This is the top half of a coin lock's casing on a shopping trolley. It closes over the push bar and, with a tray of works below, grips it. 50,000 a year.

Datum: the bar's axis at the lock's middle, x forward, y left. The bar is 25 mm in diameter, but from 11.6 mm to the right outward it carries a 29 mm collar. The works' flat roof lies 15 mm below the axis and reaches from x = -26 to 49 and 26.4 mm to each side. Two saddles stand 4.5 mm high on it, from x = -11.5 to 34 and from 21.8 to 23.8 mm to each side. They are hollowed to carry the bar and the collar from below, and the cover closes over them. Four 3.5 mm tapping screws come up through the roof at x = -18, y = ±19.6 and at x = 39, y = ±10.

The end link of a chain (3 mm wire, 13 mm wide) lies on the roof round the right rear screw and leaves to the rear. A tug puts 500 N on it. In front, round a key slot, the works are set back to x = 46 over 24 mm of width, and the cover must not stand out past them there.

Hands touch the cover all day, and it stands in the rain.

The cover has to clamp, hold the chain and feel smooth, so I mould it in glass-filled nylon, PA6-GF30, as a crowned shell with 2 mm walls and 4 mm edges. Its underside stops 0.3 mm above the works' roof. The screws therefore pull it onto the bar before the two halves meet.

The seat inside is stepped for the bar and the collar. On the left a 4 mm neck runs out along the bar. Each screw has a 7 mm boss that runs into the nearest wall, with a blind pilot hole, so no screw shows on top.

Round the right rear screw a 3 mm deep bed takes the end link, and the boss inside it is 6 mm across. The tug presses on it with 500 / (6 × 3) = 28 MPa, and the screw through it takes the shear.

The nose is set back round the key. Four shallow flutes cross the crown. They are 1 mm deep and leave 1 mm of wall under them, 0.85 mm under the foremost. The sides have 2° of draft.

The part in CadQuery (millimetres):

```python
"""Lock cover."""

from math import cos, radians, sin, tan
import cadquery as cq

HALF_WIDTH, TAPER, FLARE = 253.5, 3.7, 2  # the trolley's basket, in the trolley's own coordinates: half width at x = 0, z = 867, and the degrees by which its walls close forward and open upward
RIM_RISE = -1.6
MESH_D = 4
BELT_D = 6
UPPER_BELT = (867, RIM_RISE)
SKIN = MESH_D / 2 + BELT_D  # from the basket's wall to the outside of the wires round it
BAR_X = -311
BAR_Z = 966
ARM_D = 7
GRIP_D = 25
COLLAR_D, COLLAR_END = 29, 25
SCREW_PILOT = 2.8
LOCK_Y = -252
LOCK_REAR = -26
LOCK_FRONT = 49
LOCK_HALF = 26.4
LOCK_HIGH = 20
LOCK_WALL, LOCK_CORNERS, LOCK_EDGE, LOCK_DRAFT, NECK = 2, (8, 12), 4, 2, 4  # rear and front corners, seen from above
LOCK_TOP = [(-18, 23, 20), (20.5, 14, 85), (48, -3, 18)]
FLUTES, FLUTE_FIRST, FLUTE_PITCH, FLUTE_D, FLUTE_DEEP, FLUTE_LONG = 4, 17, 6, 16, 1, 58  # degrees about the crown's centre
RECESS_X, RECESS_HALF = 46, 12  # the nose is set back round the key slot
ROOF = -17
CHAMBER = 4.4
PLAY = 0.2
CLAMP_GAP = 0.3
REAR_SCREW, FRONT_SCREW, BOSS_D = (-18, 19.6), (39, 10), 7  # for 3.5 tapping screws
ANCHOR_D = 6  # the chain's end link lies inside the casing, round the boss of the right rear screw
CHAIN_D = 3
CHAIN_W = 13
SIDES = (-1, 1)


def slope(angle):
    return tan(radians(angle))


def polar(length, angle):
    """A vector in the side view."""
    return cq.Vector(length * cos(radians(angle)), 0, length * sin(radians(angle)))


WALL_NORMAL = cq.Vector(slope(TAPER), 1, -slope(FLARE))


def on_wall(x, z, out=0):
    """A point of the basket's left wall, or so far outside it, in the trolley's coordinates."""
    return cq.Vector(x, HALF_WIDTH - x * slope(TAPER) + (z - UPPER_BELT[0]) * slope(FLARE) + out * WALL_NORMAL.Length, z)


BAR = on_wall(BAR_X, BAR_Z, SKIN + ARM_D / 2)  # the left end of the bar's axis, in the trolley's coordinates
DECK = ROOF - CHAMBER  # the floor of the works in the tray below
UNDERSIDE = DECK - LOCK_WALL
SKIRT = ROOF + LOCK_WALL + CLAMP_GAP
LOCK_SCREWS = [(x, s * y) for x, y in (REAR_SCREW, FRONT_SCREW) for s in SIDES]
ANCHOR_BOSS = LOCK_SCREWS[0]
COLLAR_STEP = BAR.y - COLLAR_END + LOCK_Y  # the right collar reaches to this side of the lock's middle


def lock_block(inset, start, end, draft=LOCK_DRAFT):
    """The casing's outline between two heights; it is widest at ROOF, the underside of the works' 2 mm roof, and drafted from there."""
    inset += abs(start - ROOF) * slope(draft)
    rear, front = LOCK_CORNERS
    outline = (
        cq.Sketch()
        .rect(LOCK_FRONT - LOCK_REAR - 2 * inset, 2 * (LOCK_HALF - inset))
        .vertices("<X").fillet(rear - inset)
        .reset()
        .vertices(">X").fillet(front - inset)
        .reset()
    )
    return (
        cq.Workplane("XY", origin=((LOCK_REAR + LOCK_FRONT) / 2, 0, start))
        .placeSketch(outline)
        .extrude(end - start, taper=draft)
    )


LOCK_SIDE = [(LOCK_REAR - 3, UNDERSIDE, 0), *LOCK_TOP, (LOCK_FRONT + 2, UNDERSIDE, 0)]


def lock_side():
    """The side view: straights and tangent arcs through corners (x, z, radius)."""
    points = [cq.Vector(x, z) for x, z, _ in LOCK_SIDE]
    side = cq.Workplane("XZ").moveTo(points[0].x, points[0].y)
    for last, p, following, (_, _, r) in zip(points, points[1:], points[2:], LOCK_TOP):
        before, after = (p - last).normalized(), (following - p).normalized()
        reach = r * tan(before.getAngle(after) / 2)
        a, b = p - before * reach, p + after * reach
        side = side.lineTo(a.x, a.y).tangentArcPoint((b.x, b.y), relative=False)
    return side.lineTo(points[-1].x, points[-1].y).close()


def lock_dome(inset):
    """The cover's outside: the outline, cut to the side view, with round edges."""
    side = lock_side()
    if inset:
        side = side.offset2D(-inset)
    side = side.extrude(2 * (LOCK_HALF + 1)).translate((0, LOCK_HALF + 1, 0))
    shell = lock_block(inset, SKIRT, 2 * LOCK_HIGH).intersect(side)
    top = [f for f in shell.faces().vals() if f.normalAt().z > 0.1]
    edges = [e for f in top for e in f.Edges()]
    rim = [e for e in edges if sum(e.isSame(other) for other in edges) == 1]
    return shell.newObject(rim).fillet(LOCK_EDGE - inset)


def arch(d, start, end):
    """A round about the bar, between two places along it; legs open it down to the cover's edge."""
    return (
        cq.Workplane("XZ", origin=(0, end, 0))
        .moveTo(-d / 2 - 0.3, SKIRT)
        .lineTo(-d / 2, 0)
        .threePointArc((0, d / 2), (d / 2, 0))
        .lineTo(d / 2 + 0.3, SKIRT)
        .close()
        .extrude(end - start)
    )


def bar_seat():
    """The sleeve and the right collar, which the casing closes round."""
    return arch(GRIP_D, -COLLAR_STEP, LOCK_HALF + 2 * NECK).union(arch(COLLAR_D, -LOCK_HALF, -COLLAR_STEP))


def grip_rib(d, long):
    r, straight = d / 2, (long - d) / 2
    bend = r * sin(radians(45))
    return (
        cq.Workplane("XY")
        .moveTo(0, -long / 2)
        .threePointArc((bend, -straight - bend), (r, -straight))
        .lineTo(r, straight)
        .threePointArc((bend, straight + bend), (0, long / 2))
        .close()
        .revolve(360, (0, 0, 0), (0, 1, 0))
    )


def key_recess():
    grow = LOCK_HIGH * slope(1)
    low, high = (
        cq.Sketch().rect(LOCK_HALF + 2 * g, 2 * (RECESS_HALF + g)).vertices().fillet(LOCK_WALL + g).reset()
        for g in (0, grow)
    )
    return (
        cq.Workplane("XY", origin=(RECESS_X + LOCK_HALF / 2, 0, ROOF))
        .placeSketch(low, high.moved(cq.Location(cq.Vector(0, 0, LOCK_HIGH))))
        .loft(ruled=True)
    )


def anchor_room():
    """The end link's bed in the cover's edge"""
    x, y = ANCHOR_BOSS
    grow = CHAIN_D * slope(0.6)
    corner_x, corner_y = x + ANCHOR_D / 2 + CHAIN_D + PLAY, y + CHAIN_W / 2 + PLAY
    boss = cq.Solid.makeCone(ANCHOR_D / 2 - grow, ANCHOR_D / 2, CHAIN_D, cq.Vector(x, y, SKIRT))
    return (
        cq.Workplane("XY", origin=(corner_x - CHAIN_W, corner_y - CHAIN_W, SKIRT))
        .rect(2 * (CHAIN_W + grow), 2 * (CHAIN_W + grow))
        .extrude(CHAIN_D, taper=0.6)
        .cut(cq.Workplane(obj=boss))
    )


def screw_bosses():
    """Each boss runs out into the nearest wall."""
    high = LOCK_HIGH - SKIRT
    grow = 2 * high * slope(0.6)
    bosses = (
        cq.Workplane("XY", origin=(RECESS_X - LOCK_WALL + BOSS_D / 2, 0, SKIRT))
        .rect(BOSS_D, 2 * FRONT_SCREW[1])
        .workplane(offset=high)
        .rect(BOSS_D + grow, 2 * FRONT_SCREW[1] + grow)
        .loft(ruled=True)
    )
    for (x, y), (dx, dy) in zip(LOCK_SCREWS, ((0, -1), (0, 1), (1, 0), (1, 0))):
        turn = 90 if dy else 0
        bosses = bosses.union(
            cq.Workplane("XY", origin=(x + dx * BOSS_D / 2, y + dy * BOSS_D / 2, SKIRT))
            .slot2D(2 * BOSS_D, BOSS_D, turn)
            .workplane(offset=high)
            .slot2D(2 * BOSS_D + grow, BOSS_D + grow, turn)
            .loft(ruled=True)
        )
    return bosses


crown = max(lock_side().edges("%CIRCLE").vals(), key=lambda e: e.radius())
flutes = [
    crown.arcCenter() + polar(crown.radius() + FLUTE_D / 2 - FLUTE_DEEP, 90 - FLUTE_FIRST - k * FLUTE_PITCH)
    for k in range(FLUTES)
]

cover = lock_dome(0)
for p in flutes:
    cover = cover.cut(grip_rib(FLUTE_D, FLUTE_LONG).translate((p.x, 0, p.z)))
cover = cover.union(
    arch(GRIP_D + 2 * LOCK_WALL, LOCK_HALF / 2, LOCK_HALF + NECK).intersect(lock_block(-NECK, SKIRT, LOCK_HIGH))
)
cover = cover.cut(lock_dome(LOCK_WALL))
cover = cover.union(screw_bosses().intersect(lock_dome(LOCK_WALL * 0.75)))

pilots = (
    cq.Workplane("XY", origin=(0, 0, SKIRT))
    .pushPoints(LOCK_SCREWS)
    .circle(SCREW_PILOT / 2 + 0.05)
    .extrude(LOCK_HIGH - SKIRT, taper=0.5)
    .intersect(lock_dome(LOCK_WALL * 1.1))
)
cover = cover.cut(pilots).cut(bar_seat()).cut(anchor_room()).cut(key_recess())

result = cover
```
